- Joins two hollow aluminium frame sides at a 90° mitre, holds them in line and connects them electrically, although they are anodised.
- Datum: the corner where the two cavities' outer walls meet.
- Each cavity is 8.8 mm wide and 23.3 mm high. A bead on its floor and one on its roof leave 22.3 mm between them.
- A drain hole begins 40 mm from the datum and must stay open.
- After fitting, each inner wall is punched 0.8 mm inward over 10 mm of height. The sheared edges face away from the corner, 22.9 and 29.9 mm from the datum.
- Snow passes 870 N through the corner, across the frame's depth. Lifting the panel by one side pulls with 125 N.
- Outdoors for 25 years; two million a year.

The outline is the same through the whole height, so the key is a 22.4 mm slice sawn from an aluminium extrusion. It stays bare, because the punched walls must touch metal.

Each leg is 8.9 mm wide. That gives 0.1 mm of press in the cavity, and the height gives another 0.1 mm between the beads, so the mitre lines up without play. The legs end at 36.9 mm, before the drain.

Saw teeth at 7 mm pitch have square flanks toward the corner. The punched edges bear on the last two. After the tip radius, each meets about 0.7 x 10 mm of flank, so a leg holds about 14 mm² x 240 MPa = 3.4 kN, far above the lifting pull.

Behind the teeth a 6.4 mm spine remains. The snow load shears it at only 870 / (6.4 x 22.4) = 6 MPa. Chamfers at the leg ends ease the key in; the outer corner is chamfered too.

CAD program (OpenSCAD, mm):

```openscad
// Corner key.

$fn = 96;

DEPTH = 35;  // for 35 mm module clamps
GLASS_T = 3.2;
FILM_T = 0.5;
BACKSHEET_T = 0.3;
LIP_T = 2.2;
SHELF_T = 2.4;
FLANGE_T = 1.6;
CAVITY_W = 8.8;
SEAL_T = 0.5;
KEY_SPINE = 6.4;
KEY_GRIP = 0.1;
KEY_R = 0.2;
KEY_CHAMFER = 1.5;
KEY_TEETH = 4;
TOOTH_PITCH = 7;
TOOTH_LAND = 1;
BEAD_R = 0.5;  // two beads in the cavity line the key up in depth
KEY_W = CAVITY_W + KEY_GRIP;
KEY_LEG = KEY_W + KEY_TEETH * TOOTH_PITCH;
TOOTH_FLANKS = [for (n = [0 : KEY_TEETH - 1]) KEY_W + n * TOOTH_PITCH];
Z_GLASS = LIP_T + SEAL_T;
Z_FILM = Z_GLASS + GLASS_T;
Z_REAR_FILM = Z_FILM + FILM_T;
Z_BACKSHEET = Z_REAR_FILM + FILM_T;
Z_REAR = Z_BACKSHEET + BACKSHEET_T;
Z_SHELF = Z_REAR + SEAL_T;
Z_CAVITY = Z_SHELF + SHELF_T;
Z_FLANGE = DEPTH - FLANGE_T;
KEY_H = Z_FLANGE - Z_CAVITY - 2 * BEAD_R + KEY_GRIP;

// Two legs with stout saw teeth, whose square flanks face the corner.
module key_section() {
    // one leg, from the outer corner round its end to the inner corner
    leg = [
        [KEY_CHAMFER, 0],
        [KEY_LEG - KEY_CHAMFER, 0],
        [KEY_LEG, KEY_CHAMFER],
        for (n = [KEY_TEETH - 1 : -1 : 0]) each [
            [TOOTH_FLANKS[n] + TOOTH_PITCH, KEY_SPINE],
            [TOOTH_FLANKS[n] + TOOTH_LAND, KEY_W],
            [TOOTH_FLANKS[n], KEY_W]
        ]
    ];
    // the other leg, mirrored about the diagonal
    other_leg = [for (i = [len(leg) - 2 : -1 : 0]) [leg[i][1], leg[i][0]]];

    // round the inner corners, then the outer ones
    offset(r = KEY_R) offset(delta = -KEY_R)
        offset(r = -KEY_R) offset(delta = KEY_R)
            polygon(concat(leg, other_leg));
}

module key() {
    linear_extrude(height = KEY_H, center = true)
        key_section();
}

key();
```
